Each end of two rocking lift shafts needs a support on an aluminium chassis; that makes four a robot and 1,200 a year. Taking the shaft's axis as datum, the chassis has a milled face 32 mm below, 124 mm long and 24 mm wide, with M10 threads 23 mm deep at ±46 mm and an 8 mm dowel, standing 10 mm up, at 28 mm to one side. The support holds a spherical plain bearing, 47 mm outside, with an outer ring 18 mm wide. It takes 7 kN, downward and along the robot, plus the shaft's end thrust away from the robot's middle. The shaft arrives with its levers already fixed and is lowered in from above with its supports on.

Since the supports go onto the shaft before it is lowered in, the bearing can sit in a closed eye with no split cap. I cut the block from 20 mm S355 plate: at 1,200 a year a laser profile is cheap, and only the bore, the foot and its holes need machining.

The bearing seat is bored 0.02 mm under 47 mm for a press fit, 18 mm deep. A 2 mm shoulder with a 42 mm bore stays on the outer side and takes the end thrust. The eye's radius is 32 mm, leaving 8.5 mm of steel round the bearing.

The foot is 120 mm long and 20 mm high, which puts the M10 screws outside the eye where a driver reaches them from above. Its underside is milled, so the axis height comes from one cut. A blind reamed hole takes the dowel. The block is zinc plated.

The model, in CadQuery:

```python
"""Bearing block.

The origin is on the shaft's axis, midway through the plate. Y is up, and Z points to the robot's middle.
BEAM_PAD and SHAFT_Z are the heights of the chassis's milled face and of the shaft's axis above the floor.
"""

import cadquery as cq

ENDS = (1, -1)
CLEARANCE = {3: 3.4, 4: 4.5, 5: 5.5, 6: 6.6, 8: 9, 10: 11}  # ISO 273
LEAD = 0.4  # lead-in of bores and shaft ends, and the break of cut edges
DOWEL = 8
DOWEL_DEPTH = 12
BEAM_PAD = 58
LINK_T = 20
BEARING_D = 47
BEARING_W = 18
BEARING_SEAT = BEARING_D - 0.02
BEARING_STOP = 42
SHAFT_Z = 90
BLOCK_R = 32
BLOCK_FOOT = (120, 20)
BLOCK_BOLTS = 92
BLOCK_DOWEL = 28
BLOCK_HOLES = [(end * BLOCK_BOLTS / 2, 0) for end in ENDS]


def dowel_hole(face, d=DOWEL + 0.02):
    """The cutter of a blind reamed hole that ends in the drill's point."""
    return (
        cq.Workplane("XY")
        .moveTo(0, face)
        .lineTo(d / 2, face)
        .lineTo(d / 2, face + DOWEL_DEPTH)
        .lineTo(0, face + DOWEL_DEPTH + 0.18 * d)
        .close()
        .revolve(360, (0, 0), (0, 1))
    )


def block_outline(axis_z):
    """About the bearing's axis."""
    seat, half = BEAM_PAD - axis_z, BLOCK_FOOT[0] / 2
    top = seat + BLOCK_FOOT[1]
    return (
        cq.Workplane("XY")
        .moveTo(half, seat)
        .lineTo(half, top)
        .lineTo(BLOCK_R, top)
        .lineTo(BLOCK_R, 0)
        .threePointArc((0, BLOCK_R), (-BLOCK_R, 0))
        .lineTo(-BLOCK_R, top)
        .lineTo(-half, top)
        .lineTo(-half, seat)
        .close()
    )


axis_z = SHAFT_Z

seat, half = BEAM_PAD - axis_z, LINK_T / 2
foot_top = seat + BLOCK_FOOT[1]

# the plate, with the foot's outer corners and the corners at its neck rounded
part = block_outline(axis_z).extrude(half, both=True)
part = part.edges("|Z").edges("<X or >X").edges(">Y").fillet(3)
neck = cq.selectors.BoxSelector((-BLOCK_R - 1, foot_top - 1, -1), (BLOCK_R + 1, foot_top + 1, 1))
part = part.edges("|Z").edges(neck).fillet(5)

# the bearing's seat and stop, with a lead-in at the mouth
part = (
    part.faces(">Z")
    .workplane(origin=(0, 0, 0))
    .cboreHole(BEARING_STOP, BEARING_SEAT, BEARING_W)
)
part = part.faces(">Z").edges(cq.selectors.RadiusNthSelector(-2)).chamfer(LEAD)

# bolts and dowel, up through the foot
part = (
    part.copyWorkplane(cq.Workplane("XZ", origin=(0, seat, 0)))
    .pushPoints(BLOCK_HOLES)
    .hole(CLEARANCE[10])
)
part = part.cut(dowel_hole(seat).translate((BLOCK_DOWEL, 0, 0)))

result = part
```
